This is the body of a heavy pipe wrench, pulled with up to 900 N at 280 mm behind its adjusting nut. All positions are from the nut's middle. The nut is 54 mm across, 30 mm long, pushes 20 kN toward the jaws and tilts 2.5° each way with a sliding shank, 40 mm deep and 19 mm thick. The shank rocks 23 mm out, on a 1.2 mm spring strip that wraps one flank, 12.8 mm from mid-plane. The strip's tongue ends 101 mm out; its rear pad reaches 31 mm off the axis. On the pad, 54 mm out, a 12 mm coil reaches 36 mm off the axis.

The fixed jaw's seat leans 7°, its front corner 97.5 mm out and 96 mm off the axis. Its lug is 11.6 mm thick, 24 mm deep, with a 39.8 mm radius end; an 8 mm pin crosses 12.5 mm deep, 17 mm in. The tail must hold a moulded grip and hang on a hook. We need 10,000 a year, cheaply, and they get dropped.

The steps round the springs would be slow to machine, so I sand cast the body flat in ductile iron, with one core for the passage. That iron also stands drops. The passage is 21 mm wide for the 19 mm shank, with a 3 mm deeper channel in one cheek for the strap and a round seat in the roof for the coil. A land under the strip's foot is tilted 2.5°, so the foot beds flat at full bite. A shoulder at the mouth traps the tongue.

Machining is limited to four places. The nut's gap is 33 mm, because the tilted nut needs 32.4. The seat and a 12 mm slot follow; the slot ends in a 40 mm radius, as a disc cutter leaves it, and backs the lug. The pin hole is 8 mm.

The handle is an I-beam with a 5 mm web, which saves mass. A 34 × 15 mm eye in the tail hangs the wrench and keys the grip.

CAD program (CadQuery, mm):

```python
"""Handle."""

import math
import cadquery as cq

THREAD_D = 40
NUT_D = 54
HEAD_T, CAST_DRAFT, HANDLE_EDGE = 36, 3, 4
BEAM_Y, TAIL_X, TAIL_R, WAIST_X, WAIST_R, BEAM_SWEEP = -64.5, 334, 27, 195, 19.5, 1500
GAP_L, GAP_FLOOR, GAP_R = 33, -30, 5.5  # the nut's room, as milled, in which it tilts with the shank
CAST_GAP, CAST_FLOOR = 14.4, -28
LUGS = [(62, -39, 60), (CAST_GAP, 5.5, 5.5), (CAST_GAP, CAST_FLOOR, 4)]
HOUSING = [(-CAST_GAP, CAST_FLOOR, 4), (-CAST_GAP, 15, 80), (-21, 37, 10), (-58, 51, 95), (-97, 41, 10), (-109, -23, 90), (-99.5, -97, 6)]
HANDLE_OUTLINE = [(TAIL_X, BEAM_Y + TAIL_R, 0), (WAIST_X, BEAM_Y + WAIST_R, BEAM_SWEEP), *LUGS, *HOUSING,
                  (WAIST_X, BEAM_Y - WAIST_R, BEAM_SWEEP), (TAIL_X, BEAM_Y - TAIL_R, 0)]
HANDLE_SIDE = [(-130, HEAD_T / 2, 0), (15, HEAD_T / 2, 600), (115, 12.5, 900), (390, 9.5, 0)]  # (x, z, radius)
WEB_T, RECESS_DRAFT, RECESS_EDGE, RECESS_TAIL_R, RECESS_WAIST_R = 5, 20, 2.5, 22.5, 15.5
RECESS_POINT = [(-39, -45, 25), (-70, -62, 10), (-48, -86, 16)]
RECESS_OUTLINE = [(TAIL_X, BEAM_Y + RECESS_TAIL_R, 0), (WAIST_X, BEAM_Y + RECESS_WAIST_R, BEAM_SWEEP), *RECESS_POINT,
                  (WAIST_X, BEAM_Y - RECESS_WAIST_R, BEAM_SWEEP), (TAIL_X, BEAM_Y - RECESS_TAIL_R, 0)]
EYE_FROM, EYE_TO, EYE_W, EYE_EDGE = 299, 333, 15, 1.5
SEAT_AT, SEAT_ANGLE, SEAT_L = (-97.5, -96), 7, 85  # the heel seat's front corner; its lean is the jaws' wedge
SLOT_W, SLOT_DEPTH, PIN_AT = 12, 27, (12.5, 17)  # from that corner
SLOT_R, SLOT_RUN = 40, 18  # the slot ends in an arc that backs the pin against the heel's side thrust
HEEL_H = 19
PIN_D = 8
PIVOT_X, ROCK = -23, 2.5
STRIP_T = 1.2
GUIDE_PLAY = 0.15
LEAF_FAR = 9
KNEE_X = -66
TONGUE_L = 35
TONGUE_ANGLE = 9
STRAP_X = -54
STRAP_W = 8
PAD_FROM = -88
PAD_TO = -39
LONG_LEG = 11
COIL_D = 12
COIL_L = 14.8
GUIDE_Y = THREAD_D / 2 + GUIDE_PLAY + STRIP_T
PAD_Y = 2 * GUIDE_Y - STRIP_T
TONGUE_TIP = (KNEE_X - TONGUE_L * math.cos(math.radians(TONGUE_ANGLE)), -TONGUE_L * math.sin(math.radians(TONGUE_ANGLE)), 0)
PASSAGE_T, CORE_DRAFT, CORE_EDGE, CORE_PRINT = 21, 1.5, 1.5, -135
CHANNEL_TO, CHANNEL_Y, CHANNEL_DEPTH = STRAP_X + STRAP_W, 24, 3  # room for the strap, in the lower cheek
SHOULDER_X, MOUTH_Y, LAND_L, STEP_X, THROAT_PLAY, LEAD_IN = -102.8, -24.3, 14, PAD_TO + 1.5, 0.7, 7
POCKET_D, POCKET_FLOOR = COIL_D + 2, GUIDE_Y + COIL_L  # the coil's seat in the roof
LEAN, VEE = math.tan(math.radians(ROCK)), LEAF_FAR * math.tan(math.radians(CORE_DRAFT))  # the spring strip's edge meets the drafted walls first
LAND_Y, REAR_Y, LEG_ROOM = -GUIDE_Y - VEE, THREAD_D / 2 + THROAT_PLAY, (PIVOT_X - PAD_FROM) * LEAN
FLOOR_Y, ROOF_Y = LAND_Y + TONGUE_TIP[1], PAD_Y - GUIDE_Y + LONG_LEG + LEG_ROOM + VEE
SHOULDER = [(CORE_PRINT, MOUTH_Y, 4), (SHOULDER_X, MOUTH_Y, 0.5), (SHOULDER_X, FLOOR_Y, 2)]
BITE_STOP, PIVOT_LAND = [[(x0 - 4, FLOOR_Y, 2), *[(x, LAND_Y + (x - PIVOT_X) * LEAN, 1) for x in (x0, x1)], (x1 + 4, FLOOR_Y, 2)]
                         for x0, x1 in ((KNEE_X + 0.5, KNEE_X + 4), (PIVOT_X - LAND_L, PIVOT_X + 0.5))]  # the hard spring strip keeps the shank's thread off both
LUG_CHANNEL = [(55, FLOOR_Y, 3), (55, REAR_Y + 3, 4)]
REAR_WALL = [(-12, REAR_Y + 3, 4), (PIVOT_X + 2, REAR_Y, 20), (STEP_X, REAR_Y + (PIVOT_X - STEP_X) * LEAN, 1)]  # flared toward the nut
ROOF = [(STEP_X, ROOF_Y, 2), (PAD_FROM - 2, ROOF_Y, 10), (CORE_PRINT, ROOF_Y + LEAD_IN, 4)]
PASSAGE_OUTLINE = [*SHOULDER, *BITE_STOP, *PIVOT_LAND, *LUG_CHANNEL, *REAR_WALL, *ROOF]
CHANNEL_OUTLINE = [(CORE_PRINT + 5, -CHANNEL_Y, 2), (CHANNEL_TO, -CHANNEL_Y, 2), (CHANNEL_TO, CHANNEL_Y, 2), (CORE_PRINT + 5, CHANNEL_Y, 2)]
SEAT = cq.Plane(cq.Location((*SEAT_AT, 0), (0, 0, SEAT_ANGLE)))


def corner_arc(before, corner, after):
    """The start, middle and end of the arc that rounds a corner."""
    at, radius = cq.Vector(*corner[:2]), corner[2]
    back = (cq.Vector(*before[:2]) - at).normalized()
    ahead = (cq.Vector(*after[:2]) - at).normalized()
    half = back.getAngle(ahead) / 2
    reach = radius / math.tan(half)
    middle = at + (back + ahead).normalized() * (radius / math.sin(half) - radius)
    return at + back * reach, middle, at + ahead * reach


def rounded(corners, close=False, plane="XY"):
    """Straight lines with rounded corners."""
    if close:
        corners = [corners[-1], *corners, corners[0]]
    arcs = [corner_arc(*c) for c in zip(corners, corners[1:], corners[2:])]
    start = arcs[-1][2] if close else cq.Vector(*corners[0][:2])
    line = cq.Workplane(plane).moveTo(start.x, start.y)
    for begin, middle, end in arcs:
        line = line.lineTo(begin.x, begin.y).threePointArc(middle, end)
    return line if close else line.lineTo(*corners[-1][:2])


def outline(corners, tail=False):
    """The wire through its corners, closed by a round tail if it has one."""
    line = rounded(corners, close=not tail)
    if tail:
        line = line.tangentArcPoint(corners[0][:2], relative=False)
    return line.close()


def oblong(x0, x1, y, width):
    return cq.Workplane().center((x0 + x1) / 2, y).slot2D(x1 - x0, width)


def drafted(profile, z0, z1, draft, edge=0):
    """The profile raised or sunk from z0 to z1 with draft, its far edge rounded."""
    block = profile.extrude(abs(z1 - z0), taper=draft)
    if edge:
        block = block.faces(">Z").edges().fillet(edge)
    if z1 < z0:
        block = block.mirror("XY")
    return block.translate((0, 0, z0))


def heel_slot():
    """The slot seen from the side, from the seat's front corner."""
    return (
        cq.Workplane(SEAT)
        .center(SLOT_DEPTH - SLOT_R, SLOT_RUN - SLOT_R)
        .slot2D(4 * SLOT_R, 2 * SLOT_R, 90)
    )


def handle_form():
    """The I-beam and its solid head as cast."""
    top, web = HEAD_T / 2 + 1, WEB_T / 2
    beam = drafted(outline(HANDLE_OUTLINE, True), 0, top, CAST_DRAFT)

    # it thins toward the tail
    above = (
        rounded(HANDLE_SIDE, plane="XZ")
        .lineTo(HANDLE_SIDE[-1][0], HEAD_T)
        .lineTo(HANDLE_SIDE[0][0], HEAD_T)
        .close()
        .extrude(TAIL_X, both=True)
    )
    beam = beam.cut(above)
    flank = [e for f in beam.faces().filter(lambda f: f.normalAt().z > 0.9).vals() for e in f.Edges()]
    rim = [e for e in flank if sum(e.isSame(other) for other in flank) == 1]
    beam = beam.newObject(rim).fillet(HANDLE_EDGE)

    # the recess, with its upper edge rounded
    beam = beam.cut(drafted(outline(RECESS_OUTLINE, True), top, web, RECESS_DRAFT, RECESS_EDGE))
    wall_z = math.sin(math.radians(RECESS_DRAFT))
    beam = (
        beam.faces().filter(lambda f: abs(f.normalAt().z - wall_z) < 0.01)
        .edges().filter(lambda e: min(e.startPoint().z, e.endPoint().z) > WEB_T)
        .fillet(RECESS_EDGE)
    )

    # the eye
    beam = beam.cut(drafted(oblong(EYE_FROM, EYE_TO, BEAM_Y, EYE_W), web, 0, CAST_DRAFT))
    beam = beam.edges(
        cq.selectors.BoxSelector(
            (EYE_FROM - 1, BEAM_Y - EYE_W / 2 - 1, web - 0.1),
            (EYE_TO + 1, BEAM_Y + EYE_W / 2 + 1, web + 0.1),
            boundingbox=True,
        )
    ).fillet(EYE_EDGE)
    return beam.mirror("XY", union=True)


def passage():
    """The cored room for the shank and the springs"""
    room = drafted(outline(PASSAGE_OUTLINE), 0, PASSAGE_T / 2, CORE_DRAFT, CORE_EDGE).mirror("XY", union=True)
    channel = drafted(outline(CHANNEL_OUTLINE), CORE_EDGE - PASSAGE_T / 2, -PASSAGE_T / 2 - CHANNEL_DEPTH, CORE_DRAFT, CORE_EDGE)
    pocket = cq.Workplane("XZ").center(STRAP_X, 0).circle(POCKET_D / 2).extrude(-POCKET_FLOOR)
    return room.union(channel).union(pocket)


# room for the nut
nut_room = (
    cq.Workplane()
    .box(GAP_L, 2 * NUT_D, 2 * HEAD_T)
    .edges("|Z")
    .fillet(GAP_R)
    .translate((0, GAP_FLOOR + NUT_D, 0))
)

# heel seat, pin hole and slot
heel_seat = cq.Workplane(SEAT).center(-HEEL_H / 2, 0).box(HEEL_H, 2 * SEAT_L, 2 * HEAD_T)
pin_hole = cq.Workplane(SEAT).center(*PIN_AT).circle(PIN_D / 2).extrude(HEAD_T, both=True)
slot = heel_slot().extrude(SLOT_W / 2, both=True)

handle = (
    handle_form()
    .cut(passage())
    .cut(nut_room)
    .cut(heel_seat)
    .cut(pin_hole)
    .cut(slot)
)

result = handle
```
